On a drive wheel's 20 mm axle, something must keep a ball bearing's inner ring and the neighbouring hub apart. The same part serves in two places.

- Wheel side: the bearing's outer face lies 3 mm inside a lid, behind a 28 mm hole. The wheel's hub must turn 1 mm clear of the lid. The hub's bore is chamfered to 21 mm, and its keyway, 6 mm wide and open at this face, reaches 12.8 mm from the axis.
- Gear side: the gear's face stands 4 mm from the bearing. Its bore is chamfered to 23 mm.
- The inner ring's shoulder is about 28 mm across; nothing may touch the seal or outer ring.
- An M6 end screw clamps the wheel's stack with up to 10 kN.
- The part turns with the axle at 85 rpm.
- Four per vehicle, 480 a year.

The length follows from the wheel side: 3 mm of lid plus 1 mm of running clearance makes 4 mm, which also suits the gear.

I turn the ring from free-cutting steel bar and face it to length in a second set-up, because its two faces set the wheel's position. It is zinc-plated.

The outside is 27 mm. It turns in the 28 mm hole with 0.5 mm to spare all round and stays on the inner ring's shoulder. The 20.2 mm bore slips over the axle. Only the outer edges are broken, by 0.3 mm, which keeps the faces wide. Against the wheel's chamfered hub, contact runs from 21 to 26.4 mm, about 186 mm² without the keyway, so 10 kN presses with 54 MPa.

The part in CadQuery (millimetres):

```python
"""Spacer ring."""

import cadquery as cq

RING_D, RING_BORE, RING_T = 27, 20.2, 4
EDGE_BREAK = 0.3

result = (
    cq.Workplane("XY")
    .circle(RING_D / 2)
    .extrude(RING_T)
    .edges("%CIRCLE")
    .chamfer(EDGE_BREAK)
    .faces(">Z")
    .workplane()
    .hole(RING_BORE)
)
```
